Each pole of our 1000 A draw-out breaker needs a lower terminal that leads the current from the moving contacts to sprung jaws in the fixed frame. Distances run from the inner face of the case's rear wall.

- Wall: 8 mm thick, window 50.6 x 12.6 mm, holes for M6 screws 33 mm to each side.
- Braid from the contacts: its foot, 50 x 12 mm, is brazed underneath, 2 to 14 mm in front.
- Current transformer: window at least 51.1 x 13.1 mm, 13 to 39 mm behind.
- Jaws: sixteen, touching above and below on a line 60 mm behind. A fixed bar begins at 75 mm.

When the breaker is withdrawn, its contacts open within about 5 mm; the terminal must still be in full contact then. A 65 kA fault pushes each terminal forward with 2.4 kN. Indoors, up to 40 °C; 9,000 a year.

Copper ETP, 50 x 12 mm, fills the window in the wall and carries 1000 A / 600 mm² = 1.7 A/mm². The piece is cut from 12 mm bar, milled to outline and silvered for the sliding jaws.

Two ears widen it to 80 mm just inside the wall. They bear on the wall when the jaws drag the terminal backward. In a fault the thrust goes the other way and hangs on the two M6 screws, 1.2 kN each, so the ears are 12 mm long and threaded right through.

In front the bar reaches 16 mm from the wall, 2 mm past the braid's foot.

At the rear it ends at 72 mm, 3 mm short of the fixed bar. That is 12 mm beyond the jaws' line. A 2.5 mm chamfer above and below thins the tip to 7 mm, so it spreads the jaws as it enters. 9.5 mm of flat remains, and the contacts have opened after about 5.

The model, in FreeCAD:

```python
"""Lower terminal. The inner face of the case's rear wall is at y = 219, and y runs backward."""

import FreeCAD as App
import Part
from FreeCAD import Vector

SIDES = (1, -1)
FRONT = Vector(0, -1, 0)
BAR_W, BAR_H = 50, 12
EAR_HALF, EAR_LONG, EAR_SCREW = 40, 12, 33
TERMINAL_TIP = 291
PLUG_LEAD = 2.5
CASE_WALL = 8
CT_Y = 227
LOWER_FRONT = 203


def outline(*corners, z=0):
    """A polygon of corners (u, v)."""
    points = [Vector(x, y, z) for x, y in corners]
    return Part.Face(Part.makePolygon(points + points[:1]))


def eared_bar(front, seat, end):
    """A copper bar along y, about z = 0, whose two tapped ears bear on a wall at y = seat."""
    right = [(BAR_W / 2, front), (BAR_W / 2, seat - EAR_LONG), (EAR_HALF, seat - EAR_LONG), (EAR_HALF, seat), (BAR_W / 2, seat), (BAR_W / 2, end)]
    bar = outline(*right, *[(-x, y) for x, y in reversed(right)], z=-BAR_H / 2).extrude(Vector(0, 0, BAR_H))
    for s in SIDES:
        bar = bar.cut(Part.makeCylinder(6 / 2, EAR_LONG, Vector(s * EAR_SCREW, seat, 0), FRONT))
    return bar


def plug_end(terminal):
    """The lead-in that spreads the jaws."""
    edges = [e for e in terminal.Edges
             if abs(e.CenterOfMass.y - TERMINAL_TIP) < 0.01 and abs(e.CenterOfMass.x) < 0.01]
    return terminal.makeChamfer(PLUG_LEAD, edges)


terminal = eared_bar(LOWER_FRONT, CT_Y - CASE_WALL, TERMINAL_TIP)
terminal = plug_end(terminal)

result = terminal
Part.show(result)
```
